In front of a press welder's platen, a height-adjustable slide carries a sprung contact that earths the tray. This part holds the slide on the earthed pan above the platen and passes on its 27 MHz return current.

- Datum: the middle of the pan's front edge, on its top face. The pan is 2 mm aluminium, with a 34 mm skirt down from this edge.
- Pan holes: two for M6, 35 mm either side and 37 mm behind the edge. A thick plate lies on the pan from 65 mm behind the edge.
- Slide: 115 mm wide, vertical, its back face 49 mm in front of the edge. Two M6 bolts clamp it, 44 mm either side and 20 mm below the datum.
- Their wing nuts, behind the slide, are 15 mm long and 30 mm across, and are turned by hand.
- The contact pushes up with 40 N, 33 mm in front of the edge.
- 200 a year, for indoor machines.

The current wants a short, wide way from slide to pan, so the arm is one sheet as wide as the slide: 115 mm. It is laser cut from 3 mm 5052 and folded once. It stays bare, because both its faces are electrical joints.

The foot lies 59 mm deep on the pan and stops 6 mm short of the thick plate. In front it reaches out 49 mm and turns down against the slide. Behind the turned-down leg, the wing nuts then have 46 mm to the pan's skirt, which leaves 31 mm for fingers. The wings turn 5 mm below the arm's underside.

The leg is 47 mm deep, so the slide also bears on it well below the bolts.

At the pan screws, 70 mm from the contact, the sheet is weakened by two 6.6 mm holes. It sees 40 x 70 / (101.8 x 3² / 6) = 18 N/mm², which 5052 takes on every stroke.

CAD program (OpenSCAD, mm):

```openscad
// Earth arm. Lies on the pan at z = 0 and turns down behind the slide.
// y runs to the rear, and the pan's front edge is at y = 185.

$fn = 96;
eps = 0.01;

function grid(us, vs) = [for (u = us, v = vs) [u, v]];
function both(u) = [-u, u];

CLEAR_6 = 6.6;
LEVEL_Z = 1232;
SLIDE_W = 115;
SLIDE_T = 3;
SLIDE_Y = 133;
SLOT_X = 44;
SLOT_Z = 1212;
ARM_DROP = 47;
ARM_BACK_Y = 244;
ARM_SCREWS = grid(both(35), [222]);

y = SLIDE_Y + 1.5 * SLIDE_T;
m = SLIDE_T / 2;

function arc(c, r, from, to, n = 24) =
    [for (i = [0:n]) let (a = from + (to - from) * i / n) c + r * [cos(a), sin(a)]];

module holes(d, start, end, at) {
    for (p = at)
        translate([p[0], p[1], start - eps])
            cylinder(d = d, h = end - start + 2 * eps);
}

// Sheet of thickness t with its top at z = t, turned down at the front with inside radius r.
module folded(t, r, front, back, drop, width) {
    c = [front + t + r, -r];
    rotate([90, 0, 90])
        linear_extrude(width, center = true)
            polygon(concat(
                [[front, -drop]],
                arc(c, r + t, 180, 90),
                [[back, t], [back, 0]],
                arc(c, r, 90, 180),
                [[front + t, -drop]]
            ));
}

difference() {
    folded(SLIDE_T, SLIDE_T + 1, y - m, ARM_BACK_Y, ARM_DROP, SLIDE_W);
    holes(CLEAR_6, 0, SLIDE_T, ARM_SCREWS);
    rotate([90, 0, 0])
        holes(CLEAR_6, -ARM_BACK_Y, 0, grid(both(SLOT_X), [SLOT_Z - LEVEL_Z]));
}
```
